In a painting robot's wrist, one piece supports the tilting wrist body in its fork and also houses the shaft that drives the tool. All distances run outward from the wrist's centre along the tilt axis. The wrist body has a face at 28 mm, a 40 H7 bore and six M3 threads on a 47 mm circle. The shaft's two bearings, 12 x 21 x 5, occupy 25 to 30 and 47 to 52; their outer rings must slide.

Outside, a support bearing, 30 x 42 x 7, is pressed on by its inner ring from 45 to 52. A lip seal for a 35 mm shaft occupies 36.3 to 43.3, and its housing starts at 36. From 29 outward everything turns inside a 56 mm bore. The support bearing brings up to 1.5 kN of radial load. There is grease inside and paint mist outside. 300 a year.

Seal, support bearing and shaft bearings must all run about one axis, so they share one turned piece. A lip seal would wear a groove in bare aluminium, so it is 42CrMo4 steel.

A short spigot, 39.97 mm, centres it in the wrist body. The 54 mm flange clears the 56 mm bore by 1 mm all round and is 4 mm thick, so the M3 heads end at 35, 1 mm short of the seal's housing.

Next comes the 35 mm seal track, with a 25 degree taper at its end that lifts the lip on without cutting it, then the 30.005 mm journal for the pressed inner ring.

Inside, two 21 H7 seats flank an 18 mm bore; that fit lets the outer rings slide. The outer seat is 0.05 mm deeper than its bearing needs, which leaves the pair that much play along the axis. Strength is ample: 1.5 kN acting 16.5 mm from the flange gives about 6 MPa in the 35 mm section.

CAD program (OpenSCAD, mm):

```openscad
// Bevel carrier.

$fn = 96;

SLIP = 0.03;    // off a shaft that slides into its bore
TIGHT = 0.005;  // on a bearing's k5 journal
M3_CLEAR = 3.4;
SEAL_LEAD = 25;
SEAL_TAPER = 2 * tan(SEAL_LEAD);

WRIST_SIDE = 28;
CROSS_BORE = 40;
CARRIER_SCREWS_PCD = 47;
CARRIER_SCREWS_COUNT = 6;
// BEARING 6801
SHAFT_BEARING_OD = 21;
SHAFT_BEARING_WIDTH = 5;
// deep groove ball bearing 6806-2RS, 30 x 42 x 7
CHEEK_BEARING_BORE = 30;
SHAFT_FLOAT = 0.05;
MITRE_BACK = 25;
CROSS_SPAN = 52;
CHEEK_BEARING_Y = 45;
A5_TRACK = 35;
SEAL_NOSE = 33;
FLANGE = 54;
FLANGE_THICKNESS = 4;
SHAFT_ROOM = 18;
eps = 0.01;

low = MITRE_BACK - 1;
flange_top = WRIST_SIDE + FLANGE_THICKNESS;

// A stepped outline of [diameter, z] corners.
outside = [
    [CROSS_BORE - SLIP, low],
    [CROSS_BORE - SLIP, WRIST_SIDE],
    [FLANGE, WRIST_SIDE],
    [FLANGE, flange_top],
    [A5_TRACK, flange_top],
    // the lead-in for a lip seal
    [A5_TRACK, CHEEK_BEARING_Y - (A5_TRACK - SEAL_NOSE) / SEAL_TAPER],
    [SEAL_NOSE, CHEEK_BEARING_Y],
    [CHEEK_BEARING_BORE + TIGHT, CHEEK_BEARING_Y],
    [CHEEK_BEARING_BORE + TIGHT, CROSS_SPAN]
];

// The seats of the bearing pair, from the top down.
upper_seat = CROSS_SPAN - SHAFT_BEARING_WIDTH - SHAFT_FLOAT;
lower_seat = MITRE_BACK + SHAFT_BEARING_WIDTH;
inside = [
    [SHAFT_BEARING_OD, CROSS_SPAN],
    [SHAFT_BEARING_OD, upper_seat],
    [SHAFT_ROOM, upper_seat],
    [SHAFT_ROOM, lower_seat],
    [SHAFT_BEARING_OD, lower_seat],
    [SHAFT_BEARING_OD, low]
];

function unit(v) = v / norm(v);

// The half section as [radius, z], counter-clockwise, with its outer corners chamfered.
function turned_outline(piece, edge = 0.3) =
    let (corners = [for (c = piece) [c[0] / 2, c[1]]], n = len(corners))
    [for (i = [0 : n - 1])
        let (
            here = corners[i],
            a = unit(here - corners[(i + n - 1) % n]),
            b = unit(corners[(i + 1) % n] - here)
        )
        each cross(a, b) > 0.7 ? [here - a * edge, here + b * edge] : [here]
    ];

module screw_holes() {
    for (i = [0 : CARRIER_SCREWS_COUNT - 1])
        rotate([0, 0, i * 360 / CARRIER_SCREWS_COUNT])
            translate([CARRIER_SCREWS_PCD / 2, 0, WRIST_SIDE - eps])
                cylinder(d = M3_CLEAR, h = FLANGE_THICKNESS + 2 * eps);
}

difference() {
    rotate_extrude()
        polygon(turned_outline(concat(outside, inside)));
    screw_holes();
}
```
